- Plug inside the rear end of a drone's tail boom. The tail's foot is screwed to it, and the tail servo's lead plugs into it.
- Datum: rear end of the boom, z forward along its axis.
- Boom: carbon tube, 25 outside and 23 inside, with two 3.4 holes in its underside at z 22 and z 52.
- Foot: sleeve over the boom, held by two M3 screws from below through those holes.
- Servo socket: 13 × 7 × 12, flush with the boom's end. Its three-core lead comes from the front through the boom.
- Tail load: about 30 N on each boom. The tail comes off for transport.
- Sheltered from rain, some dust.
- 120 a year.

A thin carbon tube can't hold a thread, so the screws need something behind the wall, yet the lead has to pass as well. A PA12 plug, sintered and bonded in, does both. It is 22.7 mm across, which leaves 0.15 mm for glue, and 60 mm long, so both screws fall within it.

Along the underside runs a solid bar, 9 mm wide and 6.5 mm thick, with two 4 mm holes for M3 inserts 6 mm long. Tightening a screw pulls its insert toward the tube, whose 3.4 mm hole is too small to let it through. Once the insert bears on the tube, the screw clamps against carbon, and the nylon only has to keep the insert from turning.

The rest is hollowed to a 1.2 mm wall for the lead. The last 12 mm stay solid round a pocket for the socket, with 0.15 mm of clearance on each side.

The part in CadQuery (millimetres):

```python
"""Boom end. Bonded into a boom's rear end, along z, with x pointing down: holds the servo's socket and the inserts of the foot screws"""

import cadquery as cq

PRINT_BOND = 0.15
LEAD_IN = 0.5  # chamfer round the plug's front end
INSERT_D = 4
INSERT_BOSS = 9
TAIL_PLUG_SOCKET_L, TAIL_PLUG_W, TAIL_PLUG_H = 12, 13, 7
BOOM_BORE = 23
BOOM_END, BOOM_PLUG_L, BOOM_PLUG_WALL = -860, 60, 1.2
FOOT_SCREW_XS = (-808, -838)
FOOT_INSERT = (3, 6)

d, bar = BOOM_BORE - 2 * PRINT_BOND, BOOM_BORE / 2 - PRINT_BOND - FOOT_INSERT[1] - 0.5
way_l = BOOM_PLUG_L - TAIL_PLUG_SOCKET_L

way = (
    cq.Workplane("XY", origin=(0, 0, TAIL_PLUG_SOCKET_L))
    .circle(d / 2 - BOOM_PLUG_WALL)
    .extrude(way_l)
    .cut(
        cq.Workplane("XY", origin=(bar, 0, TAIL_PLUG_SOCKET_L))
        .box(d, INSERT_BOSS, way_l, centered=(False, True, False))
    )
)
socket = (
    cq.Workplane("XY")
    .rect(TAIL_PLUG_H + 2 * PRINT_BOND, TAIL_PLUG_W + 2 * PRINT_BOND)
    .extrude(TAIL_PLUG_SOCKET_L)
    .edges("|Z")
    .fillet(2)
)
inserts = (
    cq.Workplane("YZ")
    .pushPoints([(0, x - BOOM_END) for x in FOOT_SCREW_XS])
    .circle(INSERT_D / 2)
    .extrude(d)
)

end = (
    cq.Workplane("XY")
    .circle(d / 2)
    .extrude(BOOM_PLUG_L)
    .faces(">Z")
    .edges()
    .chamfer(LEAD_IN)
    .cut(way)
    .cut(socket)
    .cut(inserts)
)

result = end
```
